Robot cables pass through a steel bore at the elbow and rub on it as the forearm rolls ±200°. Give them a smooth way through, as wide as possible.

The bore is 50 mm and runs 99 mm forward from the rear end of a pipe, which is the datum. All of that turns with the forearm. Behind the datum stands the fixed elbow casing. It surrounds the pipe's end with a 57 bore, which steps down to 50 at 8 mm behind the datum. The liner goes into the pipe first; the pipe's end then enters the casing from the front, through the lip of a 55 mm shaft seal. Cables enter there at an angle, so the rear edge matters most. The part must stay in place from a cold start to a warm gear, and it can't have screws. One per arm, 1,500 arms a year.

The cables need a slippery wall without sharp edges. Acetal tube gives that, and its 44 mm bore stays as bought; only the outside and the ends are turned.

The wall is 2.8 mm. Most of the length is 49.6 across and slides in freely. Only the last 8 mm before the collar is 50.08 and pressed into the steel.

That press isn't enough in the cold. Acetal shrinks about 0.0001 per degree more than steel, so 0.08 mm on 50 is gone after some 16 °C of cooling. The collar is therefore 7 long, which leaves 1 mm to the casing's step. It is 51 across at its end against the 50 bore there, so the liner can't come out backward, and the collar stops it going forward. Its outside tapers from 54 to that 51, which opens the seal's lip on the way in.

The collar's mouth is flared, so cables that enter at an angle don't bear on an edge.

The part in CadQuery (millimetres):

```python
"""J4 liner. z = 0 is the rear end of the pipe, and +z points backward."""

import cadquery as cq

LEAD_IN = 0.5
PIPE_PRESS = 0.08
WAY = 50  # the steel bore
LINER = dict(wall=2.8, band=8, collar=7)
J4_LINER = dict(bore=44, seat=WAY, length=99)


def spun(points):
    """A lathe profile of (diameter, z) revolved about z."""
    return cq.Workplane("XZ").polyline([(d / 2, z) for d, z in points]).close().revolve(360, (0, 0), (0, 1))


bore, length, band = J4_LINER["bore"], J4_LINER["length"], LINER["band"]

outside, fit, top = bore + 2 * LINER["wall"], J4_LINER["seat"] + PIPE_PRESS, LINER["collar"]
result = spun([(bore, -length + 1), (bore + 2, -length),
               (outside - 2 * LEAD_IN, -length), (outside, -length + LEAD_IN),
               (outside, -band - 2), (fit, -band), (fit, 0), (bore + 10, 0), (bore + 10, 2),
               (bore + 7, top), (bore + 4.5, top), (bore + 1.5, top - 1.5), (bore, top - 4.5)])
```
